This piece joins a toy robot's torso to its pelvis and carries the chest hatch's hinge. Both trunk parts are front and back shells that close round it.

Datum: trunk centre; z from the soles, y backward.
- Torso floor: z 179 to 180.8, rising slightly toward front and back, open for the hinge forward of y −11.5 between x ±24. Pelvis deck: z 169.9 to 171.1, its top rising slightly toward front and back. Both have a slot 20.1 wide (x) and 12.2 deep (y).
- The pelvis is open above its deck, up to z 175.5.
- Hip joints: beside the column, from x ±12.7 outward, up to z 173.
- Hinge pin: 3 mm steel, 32 long, knurled to 3.15 across in its middle 9 mm, axis along x at y −24.5, z 182, held here. The hatch's knuckles start at x ±9.2.
- The hatch stops at 100° open, on its notch edge 3.3 from the axis.
- The hatch's lower edge, z 179, has a moulding mark at x 20.5, which needs 0.6 mm of room below that edge.
- Sideways moment: 12 N m.
- The visible gap is filled, within 75 x 51 apart from the hinge.
- 100,000 a year.

One ABS moulding does all three jobs: joint, filler and hinge.

A 3.3 mm oval plate fills the gap. From it a column of two walls, 20 long and 2.2 thick, passes both slots. Flanges lie above and below the pelvis deck and above the torso floor, so the closing shells trap them.

Two feet, 24 long, stand on the deck near front and back and are glued there. With the column they give a second moment of about 6,000 mm⁴, as draft thins them toward their ends, so 12 N m makes 12,000 x 12 / 6,000 = 24 MPa. Above the plate the column stands alone, with about 2,700 mm⁴, and would see 12,000 x 10 / 2,700 = 44 MPa, about where ABS yields. So the torso front's floor is glued to the plate to share the load. Draft leaves 0.2 to 0.7 mm between the two, too much for a solvent, so this joint needs a gap-filling two-part acrylic adhesive. Both places rely on the glue and need a test.

The knuckle is 18 long. Its bore grips the pin only in the middle 9 mm and opens slightly toward the ends. A ramp under it stops the hatch, and shallow steps in the plate clear the hatch's mark.

The mould parts at x = 0, so flanges and bore draw sideways. A forked slide hollows the plate from below.

CAD program (FreeCAD, mm):

```python
"""Waist."""

import math
import FreeCAD as App
import Part
from FreeCAD import Vector

WALL, THICK, RIB = 1.6, 1.8, 1.2  # the wall over the pockets; flanges and the torso's floor; the pelvis's deck
DRAFT, RIB_DRAFT = 1.0, 0.6
GATE_ROOM, GATE_WAY = 0.6, 3.2  # the height and width left free where a gate's mark faces another piece
HIP_Z = 148
HINGE_Y, HINGE_Z = -24.5, 182
HATCH_SWING = 100
FLANGE_AT = 18.7
FLANGE_T = 3
TORSO_BOTTOM = 179
HATCH_GATE_X = 20.5  # on the hatch's lower edge, over a step in the waist
KNUCKLE_D = 6
KNUCKLE_IN = 9
HINGE_PIN_D = 3
WAIST = (36, 24.8, 2.4)
WAIST_NECK_X = 10
WAIST_NECK_Y = 6
WAIST_FLANGE = 2.6
WAIST_FEET_X, WAIST_FEET_Y = 12, (20.8, 22.4)  # glued on the pelvis's deck close to its wall
PELVIS_TOP = 175.5


def tan(angle):
    return math.tan(math.radians(angle))


def polar(radius, angle):
    """A point at that angle from the second axis toward the first."""
    return radius * math.sin(math.radians(angle)), radius * math.cos(math.radians(angle))


def spot(point, axis, level):
    """A sketch point in space. Sketches square to x are (y, z), to z (x, y)."""
    u, v = point
    return Vector(level, u, v) if axis == "x" else Vector(u, v, level)


def rect(u0, u1, v0, v1):
    (u0, u1), (v0, v1) = sorted((u0, u1)), sorted((v0, v1))
    return [(u0, v0), (u1, v0), (u1, v1), (u0, v1)]


def oval(half_u, half_v, n=2.0, count=16):
    """Points round an oval; n is 2 for an ellipse and more for a fuller one."""
    power = lambda value: math.copysign(abs(round(value, 9)) ** (2 / n), value)
    fine = [(half_u * power(u), half_v * power(v)) for u, v in (polar(1, k / 2) for k in range(721))]
    return spaced(fine, count + 1)[:-1]


def spaced(points, count):
    """That many points at even steps along a line of points."""
    run = [0]
    for a, b in zip(points, points[1:]):
        run.append(run[-1] + math.dist(a, b))
    return [between(run, points, run[-1] * k / (count - 1)) for k in range(count)]


def between(keys, points, key):
    k = max(i for i in range(len(keys) - 1) if keys[i] <= key)
    return tuple(a + (b - a) * (key - keys[k]) / (keys[k + 1] - keys[k]) for a, b in zip(points[k], points[k + 1]))


def shifted(before, point, after, by):
    """A corner with both of its sides moved to the right by that much."""
    a = (Vector(*point) - Vector(*before)).normalize()
    b = (Vector(*after) - Vector(*point)).normalize()
    reach = by / (1 + a.dot(b))
    return point[0] + (a.y + b.y) * reach, point[1] - (a.x + b.x) * reach


def grown(points, by):
    """A closed outline moved outward."""
    by *= math.copysign(1, sum(a[0] * b[1] - a[1] * b[0] for a, b in zip(points, points[1:] + points[:1])))
    return [shifted(points[k - 1], p, points[(k + 1) % len(points)], by) for k, p in enumerate(points)]


def loop(points, axis, level, smooth=False):
    """A closed wire: straight sides, or one smooth curve."""
    at = [spot(p, axis, level) for p in points]
    if smooth:
        curve = Part.BSplineCurve()
        curve.interpolate(Points=at, PeriodicFlag=True, Parameters=[float(k) for k in range(len(at) + 1)])
        return Part.Wire([curve.toShape()])
    return Part.makePolygon(at + at[:1])


def pad(points, axis, start, end, draft, smooth=False):
    """An outline drawn at start and pushed to end. It narrows by the draft, and widens if that is negative."""
    first = loop(points, axis, start, smooth)
    if not draft:
        return Part.Face(first).extrude(spot((0, 0), axis, end - start))
    last = loop(grown(points, -abs(end - start) * tan(draft)), axis, end, smooth)
    return Part.makeLoft([first, last], True, True)


def slab(points, axis, reach, draft):
    """An outline on the parting line, drafted both ways."""
    far = grown(points, -reach * tan(draft))
    return Part.makeLoft([loop(far, axis, -reach), loop(points, axis, 0), loop(far, axis, reach)], True, True)


def rod(point, axis, start, end, d, draft=0.0):
    """A round post or hole of diameter d at start."""
    a, b = spot(point, axis, start), spot(point, axis, end)
    length = abs(end - start)
    if draft:
        return Part.makeCone(d / 2, d / 2 - length * tan(draft), length, a, b - a)
    return Part.makeCylinder(d / 2, length, a, b - a)


DECK_Z = HIP_Z + FLANGE_AT + FLANGE_T + 0.2


def waist_pockets():
    """Under the plate, on both sides of its flanges."""
    top, x = TORSO_BOTTOM - 0.1 - WALL, WAIST_NECK_X + WAIST_FLANGE + 1.5
    core = pad(oval(WAIST[0] - 2.4, WAIST[1] - 2.4, WAIST[2]), "z", top, PELVIS_TOP, -RIB_DRAFT, True)
    return [core.common(pad(rect(s * x, s * 40, -30, 30), "z", top, PELVIS_TOP, -RIB_DRAFT)) for s in (1, -1)]


def make_waist():
    """A plate with flanges that the torso's floor and the pelvis's deck close round, and the hatch's middle knuckle."""
    low, high, r = PELVIS_TOP + 0.1, TORSO_BOTTOM - 0.1, KNUCKLE_D / 2
    flanges = [(DECK_Z - 0.15 - THICK, DECK_Z - 0.15), (DECK_Z + RIB + 0.15, DECK_Z + RIB + 1.85),
               (TORSO_BOTTOM + THICK + 0.25, TORSO_BOTTOM + 2 * THICK + 0.25)]
    swing = App.Rotation(Vector(0, 0, 1), HATCH_SWING)
    opened = [Vector(HINGE_Y, HINGE_Z, 0) + swing.multVec(Vector(-across, r + 0.3, 0)) for across in (0, 4.5)]  # the edge of the hatch's notch
    stop = [(p.x, p.y) for p in opened]

    waist = pad(oval(*WAIST), "z", low, high, 0, True).common(slab(rect(-30, 30, low, high), "x", 40, RIB_DRAFT))
    waist = waist.cut(waist_pockets())
    waist = waist.cut([pad(rect(HINGE_Y, HINGE_Y + 2 * r, TORSO_BOTTOM - GATE_ROOM, HINGE_Z), "x", s * (HATCH_GATE_X - GATE_WAY / 2), s * 30, -RIB_DRAFT)
                       for s in (1, -1)])  # steps under the hatch's corners clear its gate mark
    waist = waist.fuse([slab(rect(s * (WAIST_NECK_Y - 2.2), s * WAIST_NECK_Y, flanges[0][0] + 1, flanges[-1][1] - 1), "x", WAIST_NECK_X, RIB_DRAFT)
                        for s in (1, -1)])
    waist = waist.fuse([slab(rect(-WAIST_NECK_Y - WAIST_FLANGE, WAIST_NECK_Y + WAIST_FLANGE, z0, z1), "x", WAIST_NECK_X + WAIST_FLANGE, RIB_DRAFT)
                        for z0, z1 in flanges])
    deck = DECK_Z + RIB + WAIST_FEET_Y[1] * tan(RIB_DRAFT) + 0.05
    waist = waist.fuse([slab(rect(s * WAIST_FEET_Y[0], s * WAIST_FEET_Y[1], deck, low + 1), "x", WAIST_FEET_X, RIB_DRAFT) for s in (1, -1)])
    knuckle = rod((HINGE_Y, HINGE_Z), "x", 0, -KNUCKLE_IN, KNUCKLE_D, RIB_DRAFT)
    waist = waist.fuse([knuckle, knuckle.mirror(Vector(0, 0, 0), Vector(1, 0, 0))])
    waist = waist.fuse(slab([*stop, (HINGE_Y - 1, low + 0.4), (HINGE_Y + 1.5, low + 0.4), (HINGE_Y + 1.5, HINGE_Z - 0.5)], "x", KNUCKLE_IN, RIB_DRAFT))
    waist = waist.cut(rod((HINGE_Y, HINGE_Z), "x", -20, 20, HINGE_PIN_D - 0.03))
    waist = waist.cut([rod((HINGE_Y, HINGE_Z), "x", s * KNUCKLE_IN / 2, s * 20, HINGE_PIN_D + 0.1, -DRAFT) for s in (1, -1)])
    return waist.removeSplitter()


result = make_waist()
Part.show(result)
```
